After the connector has been loaded from behind, this part closes the back of a shielded two-port cage, 19.15 mm wide and 25.2 high, and earths that end to the board, whose top lies 0.25 below the cage's underside. Measured from the mouth, the shell's roof ends at 57.8 and its walls at 66.4 up to a height of 21.5, above which they end at 57.8 too; slots for holding the part lie about 2 mm ahead of those edges, 3.1 wide at heights of 3.3, 11.4 and 19.5 in each wall and 3.7 wide at 5 either side of the roof's centre. In line with each slot, the edge itself has a notch of the same width, 0.75 deep. Up to a height of 13.8 the connector ends at 69.35 and needs 2.4 clear behind it for LEDs, and its side ribs, 14.8 to 16.3 high and ending at 70.2, can push back with 50 N. Volume is 300,000 a year, and the whole cage may be 80 long.

The cover has to be fitted last and must not work loose under the 50 N push. I hold it with folded hooks, which cannot let go unless they are bent back. That needs a sheet that folds well: nickel silver, 0.25 mm, from a progressive die.

Three claws a side and two on top arch over the shell's edges. They are stamped open by 25°, so the cover slides on from behind, and are then folded through the slots, where each hook bears on the slot's rear edge.

The back wall's inner face stands 71.75 mm behind the mouth, which gives the LEDs their 2.4 mm. Slots in the side walls end at 70.2 and take the connector's ribs. The upper corners are open seams, so a tab from each skirt laps round the back wall. Three press-fit pins under that wall, 5 mm apart, earth it and hold it to the board.

CAD program (FreeCAD, mm):

```python
"""Rear cover. As stamped, the claws are not yet folded."""

import FreeCAD as App
import Part
from FreeCAD import Vector
from math import cos, radians, sin, tan

PORT_W = 18.65
PORT_H = 8.8
BOARD_Z = -0.25
T, R = 0.25, 0.25  # sheet, inside radius
FOLD_R = 0.5  # inside radius between roof and skirts, the same as the shell's
PLAY = 0.05
SEAM = 0.15
ROOT = 1  # flat length by which a tab runs into its sheet
PORT_PITCH = 15.9
SIDES = (-1, 1)
W, H = PORT_W + 2 * T, PORT_PITCH + PORT_H + 2 * T
WALL_Y = (W - T) / 2
ROOF_Z = H - T / 2
ROOF_END, WALL_END, BACK = -57.8, -66.4, -72
WALL_FOOT, SKIRT_Z = 0.4, 21.5
VENT_D = 2
VENT_Y = 5.15
REAR_VENT_X, REAR_VENT_PITCH = -52.5, 8
REAR_VENTS = [(REAR_VENT_X - k * REAR_VENT_PITCH / 2, y) for k in range(5) for y in ((0,) if k % 2 else (-VENT_Y, VENT_Y))]
PIN_L, PIN_W, PIN_EYE, SHOULDER_W = 2.1, 1.2, 0.55, 2.8  # press fit in plated holes of 1.05
HOOK_GAP = 0.1
SIDE_CLAWS, SIDE_CLAW_W, TOP_CLAW_Y, TOP_CLAW_W = (3.3, 11.4, 19.5), 3, 5, 3.6
CLAW_KNEE, CLAW_HOOK, CLAW_OPEN = (0.75, 0.7), (2.05, 0.45), 25  # past the shell's edge and over its sheet; stamped open by this angle
BACK_R, NOTCH_Y, NOTCH_W = 0.75, 3.5, 2.4
LAP_Z, LAP_W, LAP_L = 23, 2, 1.5  # a tab of each skirt laps round the back wall
BACK_PINS = (-5, 0, 5)  # earth the back wall and hold it to the board
RIB_X, RIB_Z = (-70.2, -62.4), (14.7, 16.4)

PLANES = {
    "XY": App.Rotation(),
    "XZ": App.Rotation(Vector(1, 0, 0), 90),
    "YZ": App.Rotation(Vector(1, 1, 1), 120),
}


def tangent_arc(before, after):
    """Arc that joins two lines, tangent to both."""
    a, b = before[1], after[0]
    way_in = (before[1] - before[0]).normalize()
    way_out = (after[1] - after[0]).normalize()
    rise = (b - a).Length / 2 * tan(way_in.getAngle(way_out) / 4)
    middle = (a + b) * 0.5 + (way_in - way_out).normalize() * rise
    return Part.Arc(a, middle, b).toShape()


def bent(plane, origin, points, width, t=T, r=R):
    """A strip of sheet, bent along a mid-line in the plane, and width wide about the plane."""
    path = [Vector(x, y, -width / 2) for x, y in points]
    ways = [(b - a).normalize() for a, b in zip(path, path[1:])]
    setbacks = [0, *[(r + t / 2) * tan(a.getAngle(b) / 2) for a, b in zip(ways, ways[1:])], 0]
    left, right = [], []
    for k, way in enumerate(ways):
        half = Vector(-way.y, way.x, 0) * (t / 2)
        a = path[k] + way * setbacks[k]
        b = path[k + 1] - way * setbacks[k + 1]
        left.append((a + half, b + half))
        right = [(b - half, a - half), *right]

    outline = []
    for lines, others in ((left, right), (right, left)):
        for k, (a, b) in enumerate(lines):
            if k > 0:
                outline.append(tangent_arc(lines[k - 1], lines[k]))
            outline.append(Part.LineSegment(a, b).toShape())
        outline.append(Part.LineSegment(lines[-1][1], others[0][0]).toShape())
    strip = Part.Face(Part.Wire(outline)).extrude(Vector(0, 0, width))
    strip.Placement = App.Placement(Vector(*origin), PLANES[plane])
    return strip


def channel(half, web, tips):
    """Mid-line of a U."""
    return [(-half, tips), (-half, web), (half, web), (half, tips)]


def needle(length, width, eye):
    """An eye-of-needle pin that hangs from the origin; it is solid only where it is narrower than its hole."""
    web, middle = (width - eye) / 2, -0.46 * length
    low, high = middle - 0.34 * length, middle + 0.34 * length
    top, bottom = Vector(0, 0, high), Vector(0, 0, low)
    lens = Part.Wire([
        Part.Arc(top, Vector(0, eye / 2, middle), bottom).toShape(),
        Part.Arc(bottom, Vector(0, -eye / 2, middle), top).toShape(),
    ])
    opening = Part.Face(lens).extrude(Vector(T, 0, 0))
    corners = [e for e in opening.Edges if isinstance(e.Curve, Part.Line)]
    opening = opening.makeFillet(eye / 5, corners)

    right_high, right_low = Vector(0, web, high), Vector(0, web, low)
    left_high, left_low = Vector(0, -web, high), Vector(0, -web, low)
    head = Part.makePolygon([left_high, Vector(0, -web, 0), Vector(0, web, 0), right_high])
    tip = Part.makePolygon([right_low, Vector(0, 0.45 * web, -length), Vector(0, -0.45 * web, -length), left_low])
    outline = Part.Wire([
        *head.Edges,
        Part.Arc(right_high, Vector(0, width / 2, middle), right_low).toShape(),
        *tip.Edges,
        Part.Arc(left_low, Vector(0, -width / 2, middle), left_high).toShape(),
    ])
    return Part.Face(outline).extrude(Vector(T, 0, 0)).cut(opening)


def board_pin():
    """Earth pin with its shoulder, under a wall."""
    height = WALL_FOOT - BOARD_Z
    shoulder = Part.makeBox(T, SHOULDER_W, height, Vector(0, -SHOULDER_W / 2, 0))
    return shoulder.fuse(needle(PIN_L, PIN_W, PIN_EYE))


def claw(edge, folded=True):
    """Mid-line of a claw at the shell's edge: x, and height over the middle of the sheet."""
    knee_x, knee_z = CLAW_KNEE
    turn = radians(0 if folded else CLAW_OPEN)
    points = [(edge - ROOT, 0), (edge + SEAM, 0), (edge + knee_x, knee_z)]
    for x, z in (CLAW_HOOK, (CLAW_HOOK[0], -T / 2 - PLAY)):
        dx, dz = x - knee_x, z - knee_z
        points.append((edge + knee_x + dx * cos(turn) - dz * sin(turn), knee_z + dx * sin(turn) + dz * cos(turn)))
    return points


folded = True

back, front, edge = BACK + T / 2, ROOF_END - SEAM, WALL_END - SEAM
skirt, start = SKIRT_Z + PLAY, BACK + BACK_R + T
lap = back - T - HOOK_GAP

# back wall and roof, skirts, side walls
cover = bent("XZ", (0, 0, 0), [(back, WALL_FOOT), (back, ROOF_Z), (front, ROOF_Z)], W - 2 * (FOLD_R + T), r=BACK_R)
cover = cover.fuse(bent("YZ", ((start + front) / 2, 0, 0), channel(WALL_Y, ROOF_Z, skirt), front - start, r=FOLD_R))
cover = cover.fuse(
    bent(
        "XY",
        (0, 0, (WALL_FOOT + SKIRT_Z) / 2),
        [(edge, -WALL_Y), (back, -WALL_Y), (back, WALL_Y), (edge, WALL_Y)],
        SKIRT_Z - WALL_FOOT,
    )
)

# claws and laps
for side in SIDES:
    top_claw = [(x, ROOF_Z + up) for x, up in claw(ROOF_END, folded)]
    cover = cover.fuse(bent("XZ", (0, side * TOP_CLAW_Y, 0), top_claw, TOP_CLAW_W))
    lap_line = [(start + ROOT, side * WALL_Y), (lap, side * WALL_Y), (lap, side * (WALL_Y - LAP_L))]
    cover = cover.fuse(bent("XY", (0, 0, LAP_Z), lap_line, LAP_W))
    side_claw = [(x, side * (WALL_Y + out)) for x, out in claw(WALL_END, folded)]
    for z in SIDE_CLAWS:
        cover = cover.fuse(bent("XY", (0, 0, z), side_claw, SIDE_CLAW_W))

# earth pins
for y in BACK_PINS:
    cover = cover.fuse(board_pin().translated(Vector(BACK, y, BOARD_Z)))

# slots for the ribs
ribs = Part.makeBox(edge - RIB_X[0], 2 * W, RIB_Z[1] - RIB_Z[0], Vector(RIB_X[0], -W, RIB_Z[0]))
cover = cover.cut(ribs)

# vents, and notches in the bend of the roof
depth = BACK_R + T
for x, y in REAR_VENTS[3:]:
    cover = cover.cut(Part.makeCylinder(VENT_D / 2, depth, Vector(x, y, H - depth)))
for side in SIDES:
    corner = Vector(BACK, side * NOTCH_Y - NOTCH_W / 2, H - depth)
    cover = cover.cut(Part.makeBox(start - BACK, NOTCH_W, depth, corner))

result = cover.removeSplitter()
Part.show(result)
```
